- Carries the flux and the three-phase winding of a 12-pole alternator, with one slot per pole and phase.
- The rotor is 70 mm across and needs 0.5 mm of air all round. Active length is 34 mm.
- Each pole gives about 0.38 mWb, at 400 Hz at rated speed.
- Each slot takes seven conductors, each of ten 0.95 mm wires, inside 0.18 mm insulation. A strip 3.5 × 0.8 mm closes the slot toward the rotor.
- The winding's reactance has to limit the current, so slot leakage is wanted.
- Two housings with 127 mm bores centre the core and clamp its end faces outside radius 62.
- Four M5 bolts pass outside it at radius 68.
- Yearly need: 20,000.

Alternating flux at 400 Hz calls for thin sheet, so the core is 68 stamped sheets of 0.5 mm M400-50A. They are welded in grooves round the outside and painted there.

Twelve poles and three phases make 36 slots. The teeth are parallel and 3 mm wide, so the slots widen outward and the copper fills about half of the lined room. The mouths are only 1.5 mm wide and 3.5 mm deep, which adds the leakage that is wanted.

The back iron is 4.5 mm, and about 3.5 mm behind the weld grooves. Half a pole's flux gives 0.19 mWb / (3.5 × 34 mm²) = 1.6 T there.

The weld ridges end below the outside diameter, so the beads stay clear of the housings. The core has 0.08 mm of play in its bores.

The part in CadQuery (millimetres):

```python
"""Stator core."""

from math import cos, radians, tan
import cadquery as cq

BOLT_ANGLES = (45, 135, 225, 315)
STATOR_R = 63.5
STATOR_PLAY = 0.08
STATOR_BORE_R = 35.5
STACK = 34
SLOTS, TOOTH, SLOT_OUT, SLOT_CORNER = 36, 3, 59, 1.25
SLOT_IN, SLOT_MOUTH = 39, 1.5  # deep, narrow mouths add the reactance that limits the current


def slope(angle):
    return tan(radians(angle))


def slot_half_width(x):
    return x * slope(180 / SLOTS) - TOOTH / 2 / cos(radians(180 / SLOTS))


def slot_body(start):
    """A stator slot between parallel teeth, from the radius start outward."""
    inner, outer = slot_half_width(start), slot_half_width(SLOT_OUT)
    return (
        cq.Workplane("XY")
        .polyline([(start, -inner), (SLOT_OUT, -outer), (SLOT_OUT, outer), (start, inner)])
        .close()
        .extrude(STACK)
        .faces(">X")
        .edges("|Z")
        .fillet(SLOT_CORNER)
    )


mouth = (
    cq.Workplane("XY")
    .box(8, SLOT_MOUTH, STACK, centered=(True, True, False))
    .translate((STATOR_BORE_R, 0, 0))
)
slot = slot_body(SLOT_IN).union(mouth)
slots = (
    cq.Workplane("XY")
    .polarArray(0, 0, 360, SLOTS)
    .eachpoint(lambda loc: slot.val().moved(loc))
)

# a weld groove, with the ridge that takes the bead
groove = (
    cq.Workplane("XY")
    .polyline([(STATOR_R - 1, -4), (STATOR_R + 1, -5.5), (STATOR_R + 1, 5.5), (STATOR_R - 1, 4)])
    .close()
    .extrude(STACK)
    .cut(cq.Workplane("XY").center(STATOR_R - 2.3, 0).circle(2).extrude(STACK))
)
grooves = (
    cq.Workplane("XY")
    .polarArray(0, BOLT_ANGLES[0], 360, 12)
    .eachpoint(lambda loc: groove.val().moved(loc))
)

core = (
    cq.Workplane("XY")
    .circle(STATOR_R - STATOR_PLAY / 2)
    .circle(STATOR_BORE_R)
    .extrude(STACK)
    .cut(slots)
    .cut(grooves)
)

result = core
```
